- When a rover's suspension reaches its end of travel, a buffer under the 4 mm floor is pushed upward with 6.1 kN. This piece, on top of the floor, passes that force to the two bulkheads below.
- Datum: the rover's centre line, x across; z = 0 on the floor's upper face.
- Bulkheads: one M6 thread each at x = ±74.5, reached through the floor.
- Buffers: one at x = ±103 each, with an M8 stud that stands 10 mm above the floor. Only one of the two is loaded at a time.
- A battery tray crosses at z = 36; screw heads must stay below it. Along x there is room to ±170.
- Indoors, dusty. Two a year.

The buffer pushes 28.5 mm outside the nearer bulkhead screw, so the piece is a short beam in bending: 6.1 kN × 28.5 mm = 174 N m. I use 25 mm square 6061 bar. At the screw, where a 6.6 mm hole leaves 18.4 mm of width, the stress is 174,000 / 1,917 mm³ = 91 MPa, well below the alloy's yield of about 240.

The nearer M6 takes 6.1 × 177.5 / 149 = 7.3 kN, as the bar presses down on the floor over the other bulkhead.

Square bar needs only sawing to 240 mm, two clearance holes and two M8 threads. The threads run right through, so the studs need no exact depth. With a 6 mm screw head on top the height is 31 mm, which passes under the tray.

CAD program (FreeCAD, mm):

```python
"""Stop bar."""

import FreeCAD as App
import Part
from FreeCAD import Vector

SIDES = (-1, 1)
CLEAR = {3: 3.4, 4: 4.5, 5: 5.5, 6: 6.6, 8: 9}


def four(x, y):
    return [(i * x, j * y) for i in SIDES for j in SIDES]


def both(*values):
    return sorted({s * v for v in values for s in SIDES})


BELLY_W = 688
END_T, BULKHEAD_T, BULKHEAD_X = 18, 17, 66
END_X = BELLY_W / 2 - END_T
STOP_Y, STOP_BAR = 72, (240, 25, 25)  # the bars on the floor that carry the buffers' 6.1 kN to the bulkheads
END_TOP_AT = both(45, 120)
BULKHEAD_TOP_AT = both(30, STOP_Y)
PLATE_SCREWS = [(s * x, y) for s in SIDES for x, ys in ((END_X + END_T / 2, END_TOP_AT), (BULKHEAD_X + BULKHEAD_T / 2, BULKHEAD_TOP_AT)) for y in ys]
BAR_SCREWS = [p for p in PLATE_SCREWS if abs(p[1]) == STOP_Y]
INNER_BEARING = (35, 62, 14)
SUPPORT_WASHER = (35, 45, 2.5)  # DIN 988, behind the magnetic ring and on both sides of the gear's bearing
GEAR_X = 25
RING_T = 7
RING_X = GEAR_X - SUPPORT_WASHER[2] - RING_T
WASHERS_AT = [RING_X + RING_T, BULKHEAD_X - SUPPORT_WASHER[2], BULKHEAD_X + INNER_BEARING[2], BULKHEAD_X + INNER_BEARING[2] + SUPPORT_WASHER[2]]
LEVER_X = WASHERS_AT[-1] + SUPPORT_WASHER[2]
LEVER_T = 36
BUFFERS = four(LEVER_X + LEVER_T / 2, STOP_Y)


def drill(piece, z, spots, d, depth):
    """Holes from the level z down into the piece."""
    return piece.cut([Part.makeCylinder(d / 2, depth, Vector(x, y, z - depth)) for x, y in spots])


length, width, height = STOP_BAR
part = Part.makeBox(length, width, height, Vector(-length / 2, -width / 2, 0))
part = drill(part, height, [(x, 0) for x, y in BAR_SCREWS if y > 0], CLEAR[6], height)
part = drill(part, height, [(x, 0) for x, y in BUFFERS if y > 0], 8, height)

result = part
Part.show(result)
```
